A robot's five circuit boards need one carrier, 100 a year, fixed to the front faces of two upright T-slot profiles, 20 mm wide and 200 mm apart between centres, with the boards facing back between them toward a service hatch. From the carrier's middle, as seen from the hatch, the boards' centres are: computer 146 × 102 mm at (0, 113), controller 112 × 86 at (−31, 13), amplifier 56 × 84 at (59, 13), fuse board 160 × 26 at (0, −49) and power board 160 × 100 at (0, −118). Their M3 holes lie 5 mm in from the corners, with two more at the middle of the power board's long edges, while the fuse board has four in a row at x ±25 and ±75; together they weigh under 1 kg, but a hand pushes plugs in with up to 50 N.

Weight is no issue here; pushing in plugs is. A flat 3 mm sheet of 5052 aluminium is enough. Held 200 mm apart, with only the 98 mm beside a large opening counted between two screw rows, it gives about 0.5 mm under 50 N.

The sheet is 220 × 346 mm, which reaches the outer faces of both profiles and covers all five boards. Six 5.5 mm holes, in three rows 158 mm apart, take M5 screws into slot nuts, so its height can be set before clamping.

Twenty-two holes of 4.2 mm take pressed-in M3 standoffs. The boards can then be unscrewed from the hatch side alone, with nobody holding a nut in front. Those holes are drilled to suit the press fit; the rest is laser cut. Three round openings of 60 mm lie behind the computer, controller and power board.

The part in CadQuery (millimetres):

```python
"""Tray, as seen from the hatch, with z toward it. y is the height above the floor the robot stands on, so the sheet's middle is at (0, 573)."""

import cadquery as cq


def grid(width, height, x=0, y=0):
    """The four corners of a rectangle about x, y."""
    return [(x + i * width / 2, y + j * height / 2) for j in SIDES for i in SIDES]


SIDES = (-1, 1)
CLEAR = {3: 3.4, 4: 4.5, 5: 5.5, 6: 6.6}  # ISO 273 clearance holes
CLINCH_HOLE = {3: 4.2, 4: 5.4, 5: 6.4, 6: 8.7}
MEDIUM = 3
BOARD_EDGE = 5
POWER_BOARD = (160, 100)
POWER_AT = (0, 455)
FUSE_AT = (0, 524)
FUSE_SCREWS = [(x, 0) for x in (-75, -25, 25, 75)]
CONTROL_BOARD, CONTROL_AT = (112, 86), (-31, 586)
AMPLIFIER, AMPLIFIER_AT = (56, 84), (59, CONTROL_AT[1])
COMPUTER, COMPUTER_AT = (146, 102), (0, 686)
PROFILE = 20
UPRIGHT_X = 100
TRAY, TRAY_Z = (2 * UPRIGHT_X + PROFILE, 346), 573
TRAY_SCREWS = [(side * UPRIGHT_X, TRAY_Z + row * 158) for row in (-1, 0, 1) for side in SIDES]


def board_screws(size, x=0, y=0):
    return grid(size[0] - 2 * BOARD_EDGE, size[1] - 2 * BOARD_EDGE, x, y)


TRAY_STANDOFFS = [point for size, at in ((COMPUTER, COMPUTER_AT), (AMPLIFIER, AMPLIFIER_AT), (CONTROL_BOARD, CONTROL_AT)) for point in board_screws(size, *at)]
POWER_SCREWS = board_screws(POWER_BOARD) + [(0, side * (POWER_BOARD[1] / 2 - BOARD_EDGE)) for side in SIDES]
TRAY_STANDOFFS += [(at[0] + x, at[1] + z) for at, screws in ((POWER_AT, POWER_SCREWS), (FUSE_AT, FUSE_SCREWS)) for x, z in screws]
size = TRAY
radius = 6
thickness = MEDIUM
holes = [(TRAY_SCREWS, CLEAR[5]), (TRAY_STANDOFFS, CLINCH_HOLE[3]), ([COMPUTER_AT, POWER_AT, CONTROL_AT], 60)]
y = TRAY_Z

plate = cq.Workplane("XY").center(0, y).rect(*size).extrude(thickness).edges("|Z").fillet(radius)
for points, diameter in holes:
    plate = plate.faces(">Z").workplane(origin=(0, 0, 0)).pushPoints(points).hole(diameter)

result = plate
```
